The electronics hub of a spraying drone needs its upper plate, 240 a year, to tie eight hinge blocks together while leaving the inside open for service. Measured from the hub's axis, each block is 44 mm wide and stands at 22.5 degrees plus a multiple of 45; its seat runs from radius 160 to 204 mm, it rises above the plate beyond that, and it has M4 threads at radii 166 and 178, 18 mm either side of its middle, through which it can press inward with 810 N. Between the block's cheeks the root of the raised arm, 33 mm wide, comes up through the plate's level from radius 193. Between the blocks stand 2 mm walls, centred on radius 199, each with two 20 mm tabs 32 mm either side of its middle and 1.2 mm root radii; M3 posts stand at radius 154 behind each wall, boards out to radius 146 must pass in from above, and a 324 mm lid seals on top against chemical mist.

The plate is a flat ring with many holes, so I rout it from 3 mm phenolic laminate: no tooling, no corrosion, and it insulates. The opening is 296 mm, which passes the boards at radius 146 with 2 mm to spare and leaves 4.3 mm of material inside the post holes. The lid gets a 14 mm wide sealing land.

At each corner a notch 44.4 mm wide starts at radius 192, 1 mm short of the arm's root. The plate covers all four screws of the block and closes on its sides with 0.2 mm of play. In bearing, 810 N on four M4 screws in 3 mm is 17 MPa.

The slots are 2.2 mm wide for the 2 mm walls. They are 24.6 mm long, because the round ends left by the cutter and the tabs' root radii both need room. A 0.5 mm chamfer on the wall side helps sixteen tabs find their slots at once.

The slots lie outside the lid, and left open they would let mist in: each is 2.3 mm longer than its tab at either end, and the chamfer leads from there past the wall into the hub. The play beside the blocks would let it in too: from radius 192 to the walls, about 13 mm on each side of a block, it is a 0.2 mm gap straight into the hub. So once the walls are in and the plate is screwed down, all sixteen slots are filled flush from above with neutral-cure silicone, which gives off no acid that could corrode the boards, and a thin bead of it is run along both sides of every notch, clear of the arm. The silicone has to be cut before the plate can come off, but service goes through the opening. The model below is the bare plate, before assembly.

The part in FreeCAD (millimetres):

```python
"""Top plate, drawn upside down: the side toward the walls is at z = 3.
The slots and the gaps beside the hinge blocks are sealed with silicone at assembly."""

import math
import FreeCAD as App
import Part
from FreeCAD import Vector

CLEAR = {3: 3.4, 4: 4.5, 5: 5.5}
LEAD_IN = 0.5
PLATE_T = 3
LID_OPENING = 296
APOTHEM, PLATE_CORNER = 204, 2.5
ARM_ANGLES = [(247.5 + 45 * k) % 360 for k in range(8)]
WALL_ANGLES = [(270 + 45 * k) % 360 for k in range(8)]
WALL_R = 199
BLOCK_PLAY = 0.4
TAB_AT, TAB_W, TAB_ROOT, SLOT_W = 32, 20, 1.2, 2.2  # tabs and slots
SLOT_L = TAB_W + 2 * TAB_ROOT + SLOT_W
POST_R = 154
PIVOT_R = 192
BLOCK_W = 44
BLOCK_SCREWS = [(x, y) for x in (-26, -14) for y in (-18, 18)]
Z = Vector(0, 0, 1)


def turn(point, angle):
    c, s = math.cos(math.radians(angle)), math.sin(math.radians(angle))
    return point[0] * c - point[1] * s, point[0] * s + point[1] * c


def make_flat(points, radius, thickness, holes=()):
    """A piece of sheet with rounded corners and round holes (diameter, centres)."""
    corners = [Vector(x, y, 0) for x, y in points]
    sheet = Part.Face(Part.makePolygon(corners + corners[:1])).extrude(Z * thickness)
    upright = [e for e in sheet.Edges if e.BoundBox.ZLength > thickness / 2]
    sheet = sheet.makeFillet(radius, upright)
    return sheet.cut([Part.makeCylinder(d / 2, thickness, Vector(x, y, 0)) for d, centres in holes for x, y in centres])


BLOCK_HOLES = [turn((PIVOT_R + x, y), a) for a in ARM_ANGLES for x, y in BLOCK_SCREWS]
HUB_POSTS = [turn((POST_R, 0), a) for a in WALL_ANGLES]
TOP_HOLES = [(CLEAR[3], HUB_POSTS), (CLEAR[4], BLOCK_HOLES)]


def plate_outline(notch_from, notch_w):
    """An octagon with a notch for a hinge at each corner."""
    half = math.radians(22.5)
    edge = (APOTHEM - notch_w / 2 * math.sin(half)) / math.cos(half)
    notch = [(edge, -notch_w / 2), (PIVOT_R + notch_from, -notch_w / 2), (PIVOT_R + notch_from, notch_w / 2), (edge, notch_w / 2)]
    return [turn(p, a) for a in ARM_ANGLES for p in notch]


def wall_slots():
    r, straight = SLOT_W / 2, (SLOT_L - SLOT_W) / 2
    slots = []
    for y in (-TAB_AT, TAB_AT):
        a, b = Vector(WALL_R + r, y - straight, 0), Vector(WALL_R + r, y + straight, 0)
        c, d = Vector(WALL_R - r, y + straight, 0), Vector(WALL_R - r, y - straight, 0)
        wire = Part.Wire([
            Part.LineSegment(a, b).toShape(),
            Part.Arc(b, Vector(WALL_R, y + straight + r, 0), c).toShape(),
            Part.LineSegment(c, d).toShape(),
            Part.Arc(d, Vector(WALL_R, y - straight - r, 0), a).toShape(),
        ])
        slot = Part.Face(wire).extrude(Z * PLATE_T)
        slots += [slot.rotated(Vector(0, 0, 0), Z, angle) for angle in WALL_ANGLES]
    return slots


holes = TOP_HOLES + [(LID_OPENING, [(0, 0)])]
plate = make_flat(plate_outline(0, BLOCK_W + BLOCK_PLAY), PLATE_CORNER, PLATE_T, holes)
plate = plate.cut(wall_slots())

# the sides and round ends of the slots are the only top edges of these lengths
slot_lengths = (SLOT_L - SLOT_W, math.pi * SLOT_W / 2)
slot_edges = [
    e for e in plate.Edges
    if abs(e.CenterOfMass.z - PLATE_T) < 1e-4 and any(abs(e.Length - length) < 1e-3 for length in slot_lengths)
]
result = plate.makeChamfer(LEAD_IN, slot_edges)
Part.show(result)
```
